This is the crank pin of a walking robot's central foot. Four cranks carry the foot, one pin in each, so we need 800 a year.

Measure outward from the crank's outer face:
- The crank is aluminium, 15 mm thick, with a 12 mm bore right through. Nothing may stand out at its back.
- A ball bearing, 12 × 28 × 8 mm, sits from 8 to 16 mm. Its inner ring must be held endways and is about 17 mm across; the outer ring must stay free.
- On two of the pins a fixed sheet with an 18 mm hole lies between 2 and 4 mm.

The worst load is 400 N across the pin at the bearing's middle. It turns once round the pin with every step. Wet cement splashes the joint, and the bearing must be replaceable without removing the pin.

The load acts 12 mm from the crank, so the pin sees 400 × 12 = 4.8 N m at the crank's face, reversing with every turn. I turn it from 303 stainless, which stands the splashes, and grind both fits.

The inner end is 12.036 mm, a press fit in the 12 mm bore. It is 14 mm long and stops 1 mm short of the crank's back. A 16 mm collar seats on the crank and reaches out to 8 mm, where it is the bearing's shoulder. It is smaller than the inner ring, so it cannot rub the outer one, and it clears the 18 mm hole by 1 mm all round.

The journal ends at 15.8 mm, 0.2 mm inside the bearing's face. An M8 screw in the end therefore clamps the ring and not the pin, and frees the bearing when it comes out.

The drilled core runs just past the crank's face. The section there, 12 mm with a 6.75 mm hole, carries 31 MPa.

The model, in FreeCAD:

```python
"""Sole pin."""

import math
import FreeCAD as App
import Part
from FreeCAD import Vector

UP = Vector(0, 0, 1)
PITCH = {3: 0.5, 4: 0.7, 5: 0.8, 6: 1, 8: 1.25, 12: 1.75}
LEAD_IN = 0.5
CRANK_T = 15
PIN_D = 12
PIN_COLLAR_D = 16
PIN_PRESS = 0.036
PIN_THREAD = 14
SOLE_LEG_T, SOLE_LEG_GAP, SOLE_BEARING = 12, 4, (12, 28, 8)  # bearing 6001; on two of the pins the sheet with the 18 mm hole lies in the gap


def holes(part, d, depth, point):
    """Plain holes, or threads that go through, in the face that looks along up."""
    return part.cut(Part.makeCylinder(d / 2, depth, point - UP * depth))


def drilled(part, d, depth, point):
    """Blind holes, with the drill's point."""
    tip = d / 2 / math.tan(math.radians(59))
    part = holes(part, d, depth, point)
    return part.cut(Part.makeCone(0, d / 2, tip, point - UP * (depth + tip)))


def tapped(part, m, depth, point):
    """Blind threads, drilled three pitches deeper."""
    part = holes(part, m, depth, point)
    return drilled(part, m - PITCH[m], depth + 3 * PITCH[m], point)


def turned(*corners):
    """The half section of a round piece: (diameter, z) or (diameter, z, chamfer) at each corner."""
    places = [Vector(c[0] / 2, 0, c[1]) for c in corners]
    points = []
    for i, c in enumerate(corners):
        p = places[i]
        if len(c) > 2:
            before, after = places[i - 1], places[(i + 1) % len(places)]
            points.append(p + (before - p).normalize() * c[2])
            points.append(p + (after - p).normalize() * c[2])
        else:
            points.append(p)
    return Part.Face(Part.makePolygon(points + points[:1]))


def crank_pin(out, width):
    """Pressed into its crank up to the collar; the journal ends short of the bearing, so that the hub screw clamps the inner ring."""
    foot, tight, collar, end = 1 - CRANK_T, PIN_D + PIN_PRESS, out - width, out - 0.2
    section = turned((0, foot), (tight, foot, LEAD_IN), (tight, 0), (PIN_COLLAR_D, 0), (PIN_COLLAR_D, collar), (PIN_D, collar), (PIN_D, end, LEAD_IN), (0, end))
    part = section.revolve(Vector(0, 0, 0), UP, 360)
    return tapped(part, 8, PIN_THREAD, Vector(0, 0, end))


def make_sole_pin():
    return crank_pin(SOLE_LEG_GAP + SOLE_LEG_T, SOLE_BEARING[2])


result = make_sole_pin()
Part.show(result)
```
